A robot's elbow ends its travel on two steel blocks. Each needs a cushion on its striking face, so that a slow overrun doesn't ring steel on steel.

The block's face is 20 × 20 mm, 107 mm from the elbow axis. The lug that strikes it covers all but a 2 mm strip along one edge. Two wells of Ø7.5 mm, at (−4, −4) and (4, 4) mm from its middle, hold screw heads that must stay reachable. At the working limits the opposing lug is still at least 5 mm from the steel. The cushion must not be touched there. Soon after, the steel must take over, because the wrist is close to the turret.

The drive presses with up to 14 kN. The cushion must not peel off or creep sideways, and it must resist oil and coolant. Two are needed for each robot: 1,200 a year.

The gap sets the thickness. At 4 mm the face leaves at least 1 mm free at the working limits. Even if it were squeezed away completely, the elbow would turn only 4 / 107 rad = 2.1° more before the steel stops it.

Hard polyurethane, 95 Shore A, resists oil and abrasion. It must be a polyether grade, because water-mixed coolant breaks down the polyester ones. At 14 kN over the 270 mm² that the lug covers, it sees 52 MPa and squeezes strongly, but the block behind it carries the force.

A layer this thin would peel if it were screwed or clipped on. It is moulded straight onto the primed block, which also keeps it from shrinking out of shape. Pins in the mould keep the two 7.5 mm wells open, so the block can still be unscrewed.

The outline is the block's 20 mm square, with 2 mm corners and slightly tapered sides for release.

The model, in CadQuery:

```python
"""Stop face."""

import cadquery as cq

DRAFT = 1.1  # degrees, on the robot's cast walls; this moulding takes half
HEAD = {3: (5.5, 2.5), 4: (7, 3), 5: (8.5, 4), 6: (10, 5), 8: (13, 6), 10: (16, 8), 12: (18, 10)}  # ISO 4762: head, key
STOP_PAD, STOP_PAD_H, STOP_PLATE_T = 20, 16, 3
STOP_BLOCK_H = 15
STOP_PAD_SCREWS = [(s * 4, s * 4) for s in (-1, 1)]
STOP_FACE_H = STOP_PLATE_T + STOP_PAD_H - STOP_BLOCK_H
high = STOP_FACE_H

holes = (
    cq.Workplane("XY")
    .pushPoints(STOP_PAD_SCREWS)
    .circle(HEAD[4][0] / 2 + 0.25)
    .extrude(high, taper=-DRAFT / 2)
)

pad = (
    cq.Workplane("XY")
    .placeSketch(cq.Sketch().rect(STOP_PAD, STOP_PAD).vertices().fillet(2))
    .extrude(high, taper=DRAFT / 2)
    .cut(holes)
)

result = pad
```
